On a driverless pallet truck the lift cylinder raises the fork frame by pushing on lugs welded to the front wall of the battery box. That wall is wanted here, 200 a year. Heights count from the fork tops, widths from the centreline. It stands between box sides with inner faces at ±358.6 mm and ends level with them at 630 mm. The cylinder's pin is 65 mm in front of it, 365 mm up, on lugs at ±24 mm, and pushes up with 23.5 kN at most; upright ribs stand behind the wall on the same lines. Lugs for two guide links sit at ±310 mm, about 297 mm up. Cranks swing beneath the wall and reach 40 mm. Seven leads of up to 11 mm must pass 170 mm to the far side, 555 mm up.

The cylinder's push has a lever of 65 mm, so it brings 23.5 × 0.065 = 1.5 kN m into the wall. The ribs on the lugs' lines take that bending. The wall mainly passes it on and carries shear to the box sides, so flat 6.35 mm S235 is enough, laser-cut to shape.

It fills the full width between the sides, which gives long welds on both edges. The lower edge stops 45 mm above the fork tops, nearly 5 mm clear of the cranks at their highest.

The leads share one slot, 76 x 30 mm, instead of seven holes. Its round ends take a single edge grommet, and plugs can pass through before that is fitted.

The part in build123d (millimetres):

```python
"""Box front. z counts from the floor with the forks raised, so the fork tops are at z = 205; +y is the far side, and the lugs go on the face toward +x."""

import math
from build123d import *

PLATE = 6.35
BOX_TOP = 835
BOX_HALF = 365
BOX_INNER = BOX_HALF - PLATE
FRONT_WALL_Z = 250
LEAD_Y, LEAD_Z, LEAD_SLOT = 170, 760, (76, 30)  # where the leads leave the battery box


def outline(*corners):
    """A flat face through corners (x, y), or (x, y, radius) where the corner is round."""
    spots, ends = [Vector(*c[:2]) for c in corners], []
    for k, corner in enumerate(corners):
        here, r = spots[k], corner[2] if len(corner) > 2 else 0
        back, on = (spots[k - 1] - here).normalized(), (spots[(k + 1) % len(spots)] - here).normalized()
        half = math.radians(back.get_angle(on)) / 2
        run = r / math.tan(half)
        ends.append((here + back * run, here + (back + on).normalized() * (r / math.sin(half) - r) if r else None, here + on * run))
    return joined_up(ends)


def joined_up(arcs):
    edges = []
    for (start, middle, end), following in zip(arcs, arcs[1:] + arcs[:1]):
        if middle is not None:
            edges.append(Edge.make_three_point_arc(start, middle, end))
        if (following[0] - end).length > 1e-6:
            edges.append(Edge.make_line(end, following[0]))
    return Face(Wire(edges))


with BuildPart() as wall:
    with BuildSketch(Plane.YZ):
        add(outline((-BOX_INNER, FRONT_WALL_Z), (BOX_INNER, FRONT_WALL_Z), (BOX_INNER, BOX_TOP), (-BOX_INNER, BOX_TOP)))
        with Locations((LEAD_Y, LEAD_Z)):
            SlotOverall(*LEAD_SLOT, mode=Mode.SUBTRACT)
    extrude(amount=PLATE)

result = wall.part
```
